- Job: one of the two central tines of a loader's root rake. It digs under roots and stones, and the finished attachment, about 155 kg, is lifted by this pair.
- Datum: x forward, z up from the floor.
- Beam: 60 mm square tube on its corner, corner radius 12, centre (58, 180), passes through.
- Rail: 42.4 mm round tube, centre (11, 540), passes through.
- Digging point: at x = 298, about 20 mm above the floor.
- Lifting: a shackle pin up to 28 mm, near (0, 668).
- The outline also serves the rake's outer tines. Past those, a pin with its retaining plate slides in sideways: keep clear of radius 21 about (−41, 157) and radius 12.5 about (−2, 144).
- Load: 9.4 kN on the point, pushing forward and up at 32°.
- Wet, stony soil. 1,000 a year.

Stones wear the point and belly all day, so wear picks the steel: 10 mm plate of 450 HB, laser cut to one outline and preheated for welding.

The toe curves forward from the beam and tapers to the point, deepest where the bending is greatest. The belly touches the floor at x = 218, behind the point, so the tine can slide on it.

Both tubes pass through closed windows cut 1 mm larger than the tube, which lies against one side while the weld fills the rest. The beam's window leaves about 11 mm of plate in front, and the rail's about 19 mm behind. The 32 mm lifting eye gives a 28 mm shackle pin 4 mm of room and keeps about 23 mm of plate around it. Below the heel the back edge is hollowed, which clears the sliding retaining plate by about 5 mm.

The part in CadQuery (millimetres):

```python
"""Middle tine. No pin reaches it; its hole takes a lifting shackle.

Drawn flat: x is forward, y is the height above the floor (the brief's z), and z runs through the plate from its middle.
"""

from math import cos, radians, sin
import cadquery as cq

PLATE = 10
FIT_UP = 1  # a seat is this much larger than its tube, which lies against one side; the weld fills the rest
HINGE = (0, 668)
TINE_BACK = [(-4, 176), (-40, 682), (26, 783), (91, 250)]  # heel, shoulder, horn, throat
TINE_POINT = [(298, 23), (298, 14)]
TINE_BELLY, TINE_NOTCH = [(218, 0), (11, 131)], (16, 149)
HORN_R, POINT_R = 12, 3
TUBE = 60
TUBE_TURN = 45
SEAT_R = 11.5
LIFTING_EYE_D = 32
BEAM = (58, 180)
RAIL = (11, 540)
RAIL_D = 42.4


def polar(centre, radius, angle):
    return (centre[0] + radius * cos(radians(angle)), centre[1] + radius * sin(radians(angle)))


def corner(point):
    return cq.selectors.NearestToPointSelector((*point, 0))


def tube_seat(centre, room=1):
    """The tube bears on two faces; the play lies in front of it (1) or behind it (-1)."""
    x, z = centre
    return (
        cq.Workplane("XY")
        .box(TUBE + FIT_UP, TUBE + FIT_UP, 2 * PLATE)
        .edges("|Z")
        .fillet(SEAT_R)
        .rotate((0, 0, 0), (0, 0, 1), TUBE_TURN)
        .translate((x + room * FIT_UP * cos(radians(TUBE_TURN)), z, 0))
    )


def round_seat(centre, d):
    """The play lies above the piece."""
    return (
        cq.Workplane("XY")
        .moveTo(*polar(centre, FIT_UP / 2, 90))
        .circle((d + FIT_UP) / 2)
        .extrude(PLATE, both=True)
    )


def tine_plate(hole):
    plate = (
        cq.Workplane("XY")
        .moveTo(*TINE_BACK[0])
        .lineTo(*TINE_BACK[1])
        .lineTo(*TINE_BACK[2])
        .lineTo(*TINE_BACK[3])
        .tangentArcPoint(TINE_POINT[0], relative=False)
        .lineTo(*TINE_POINT[1])
        .threePointArc(*TINE_BELLY)
        .threePointArc(TINE_NOTCH, TINE_BACK[0])  # clears the retaining plate that slides past the outer tines
        .close()
        .extrude(PLATE / 2, both=True)
    )
    plate = plate.edges(corner(TINE_BACK[2])).fillet(HORN_R)
    plate = plate.edges(corner(TINE_POINT[0]) + corner(TINE_POINT[1])).fillet(POINT_R)
    eye = cq.Workplane("XY").moveTo(*HINGE).circle(hole / 2).extrude(PLATE, both=True)
    return plate.cut(eye)


hole = LIFTING_EYE_D

result = tine_plate(hole).cut(tube_seat(BEAM)).cut(round_seat(RAIL, RAIL_D))
```
